Our robot is built from 3 mm MDF panels that stand on a floor, and tightening a screw against a cut edge of MDF splits it. I need a small piece that gives an upright panel a strong thread at its foot.

An M3 screw comes from below and reaches 5 mm above the surface the piece stands on. Its axis is 5.5 mm from the panel's middle plane. The panel has a window 5.2 wide and 4.2 high, centred on the screw's line and 7 mm above the foot, which the piece can use.

The worst case is a blow under the weapon, which pulls on one screw with 100 N. Screws are undone after many fights, so the thread must last. Eight go in each robot, which makes 960 a year.

A thread cut in plastic wears out with repeated use, so the block takes a heat-set M3 insert 4 mm long. The block is printed in PETG; at 960 a year a mould isn't worth making.

It measures 8 x 8 x 9 mm. Half its width and half the panel's thickness make up the 5.5 mm offset, so it lies flat against the panel. Its foot stands on what the screw clamps, and the panel's edge carries none of the tightening.

The blind hole is 4 mm wide and 6 mm deep, which leaves 1 mm beyond the screw's tip and 2 mm of wall around the insert. A pull of 100 N over the insert's surface, π × 4 × 4 = 50 mm², is 2 MPa.

A lug of 5 x 4 mm, 3 mm long, fills the panel's window and ends flush. The block is printed on its back with the lug upward, so the screw's pull runs along the layers.

The model, in CadQuery:

```python
"""Screw block."""

import cadquery as cq

T = 3  # MDF
BLOCK, BLOCK_H = 8, 9
BLOCK_LUG = (5, 4)  # wide and high, glued through the panel
INSERT_D = 4
INSERT_HOLE = 6
BLOCK_OFF = (T + BLOCK) / 2  # from a panel's middle to its screw
LEAD_IN = 0.6
ON_BASE = (True, True, False)

lug = (
    cq.Workplane("XY", origin=(BLOCK_OFF, 0, BLOCK_H - BLOCK_LUG[1]))
    .box(T, *BLOCK_LUG, centered=ON_BASE)
    .faces(">X")
    .edges()
    .chamfer(LEAD_IN / 2)
)

result = (
    cq.Workplane("XY")
    .box(BLOCK, BLOCK, BLOCK_H, centered=ON_BASE)
    .union(lug)
    .cut(cq.Workplane("XY").circle(INSERT_D / 2).extrude(INSERT_HOLE))
)
```
